Filter changes on this photoresist pump are done from above: a hand ring is undone, then cap and cartridge lift out together. Please design the cap. Zero is the top of the filter bowl.

- Bowl: mouth Ø68, with a 69 x 2.5 O-ring in its top face, backed at Ø74.4.
- Hand ring: M80 x 1.5 thread, Ø64.5 bore; it passes over the cap and presses down at 4 mm.
- Cartridge: Ø19.8 spigot with an O-ring for a Ø20 bore, reaching up to 10. Filtrate leaves through it.
- Outlet: an upright M10 x 1 tube stub on the axis, 10 mm long below its Ø13.5 collar, with an O-ring in a Ø10.9 mouth.
- Vent valve: M12 x 1 foot, 21 mm behind the axis, 13.5 long, with an O-ring for a Ø7 bore at its tip. It must release all air round the cartridge.

8.6 bar at worst; NMP. 300 a year.

The cap must seal, yet lift freely. It therefore seals on a flat face, with no O-ring to drag in the bore. Its spigot has 0.2 mm of play and is only 5.5 mm long, so it does not jam when lifted askew.

Under the cap the roof slopes up from the spigot to a flat zone that reaches out to radius 24. The vent opens there at 21, so air round the cartridge rises to it.

The height of 24 mm is a stack on the axis: 11.5 of cartridge socket, a 1.5 web, 10.5 of outlet port and a 0.5 spot face. The body is Ø63.5, to pass the ring.

At 8.6 bar, 3.7 kN lifts the cap. On the 4 mm flange, just outside the spigot, that is 17.6 N per mm. The ring is held at its thread, so its lip gives toward the middle and may bear only at the flange's rim, 4.8 mm outside the spigot: 6 x 17.6 x 4.8 / 4² = 32 MPa. 316L yields at 170 MPa, so the flange holds.

It is 316L, turned with spigot, sealing face, roof and socket in one chucking. The ports are milled, and it is electropolished.

CAD program (build123d, mm):

```python
"""Filter cap. z = 0 lies on the bowl. It seals with its face, so that it lifts off freely once the ring is undone. The tapered roof leads air to the vent."""

from math import radians, tan
from build123d import *

PORT_THREAD = (10, 1)
VENT_THREAD = (12, 1)
BOWL_D = 78
BOWL_TOP = 307
CAP_D, CAP_TOP, CAP_SPOT = 63.5, 331, 0.5
CAP_RING_Z = 298
CAP_RING_H = 17
CAP_RING_LIP = 4
CAP_FLANGE_T = CAP_RING_Z + CAP_RING_H - CAP_RING_LIP - BOWL_TOP
BOWL_MOUTH = 68
CAP_SPIGOT, CAP_PLAY = 5.5, 0.2  # too short to jam when cocked
SOCKET_D = 20
SOCKET_H = 11.5
VENT_PASSAGE = 4
PASSAGE = 6
PORT_MOUTH_D = 10.9
PORT_MOUTH = 2
PORT_TAP = 9
PORT_DEPTH = 10.5
PORT_LEAD_D = 11.5  # the O-ring's lead-in
SPOT_D = 15
VENT_R = 21
STUD_L = 13.5
STUD_TAP, STUD_CORE_L, STUD_LEAD_D, STUD_ROOM = 7.5, 9, 7.8, STUD_L + VENT_THREAD[1] / 2  # its port in the cap
VENT_BORE = 7
VENT_ROOM_D = 6.8
BASE = (Align.CENTER, Align.CENTER, Align.MIN)
TOP = (Align.CENTER, Align.CENTER, Align.MAX)


def lift(z):
    return Pos(0, 0, z)


CAP_OUTLET, CAP_VENT = lift(CAP_TOP - CAP_SPOT - BOWL_TOP), Pos(0, VENT_R, CAP_TOP - BOWL_TOP)


def profile(*corners):
    """Half section of a round piece, from its (radius, z) corners; a third number rounds the corner."""
    with BuildSketch(Plane.XZ) as section:
        Polygon(*[corner[:2] for corner in corners], align=None)
        for r, z, *rounded in corners:
            if rounded:
                fillet(section.vertices().sort_by_distance((r, z))[0], *rounded)
    return section.sketch


def port(sink=0):
    """A straight-thread port down from z = 0, with an O-ring's seat in its mouth; sink makes that seat so much longer."""
    d, pitch = PORT_THREAD
    with BuildPart() as part:
        Cone(0, PORT_LEAD_D / 2, PORT_LEAD_D / 2 / tan(radians(30)), align=TOP)
        Cylinder(PORT_MOUTH_D / 2, sink + PORT_MOUTH, align=TOP)
        Cylinder(d / 2, sink + PORT_TAP, align=TOP)
        Cylinder((d - pitch) / 2, sink + PORT_DEPTH, align=TOP)
    return part.part


r, top, spigot, flange = CAP_D / 2, CAP_TOP - BOWL_TOP, (BOWL_MOUTH - CAP_PLAY) / 2, BOWL_D / 2
with BuildPart() as part:
    revolve(profile(
        (0, SOCKET_H), (SOCKET_D / 2, SOCKET_H), (SOCKET_D / 2, 1.5), (SOCKET_D / 2 + 0.7, 0), (VENT_R + 3, 0), (spigot - 1.5, -CAP_SPIGOT),
        (spigot - 0.5, -CAP_SPIGOT), (spigot, 1 - CAP_SPIGOT), (spigot, 0),
        (flange - 0.3, 0), (flange, 0.3), (flange, CAP_FLANGE_T - 0.3), (flange - 0.3, CAP_FLANGE_T), (r, CAP_FLANGE_T), (r, top - 0.5), (r - 0.5, top), (0, top)), Axis.Z)
    with Locations(CAP_OUTLET):
        Cylinder(SPOT_D / 2, CAP_SPOT, align=BASE, mode=Mode.SUBTRACT)
        add(port(), mode=Mode.SUBTRACT)
        Hole(PASSAGE / 2, top)
    with Locations(CAP_VENT):  # the vent's O-ring seals in the plain bore under the thread
        Hole(VENT_THREAD[0] / 2, STUD_TAP)
        Hole((VENT_THREAD[0] - VENT_THREAD[1]) / 2, STUD_CORE_L)
        CounterBoreHole(VENT_PASSAGE / 2, VENT_ROOM_D / 2, STUD_ROOM, top)
        with Locations(lift(-STUD_CORE_L)):
            CounterSinkHole(VENT_BORE / 2, STUD_LEAD_D / 2, STUD_L - STUD_CORE_L, 60)

result = part.part
```
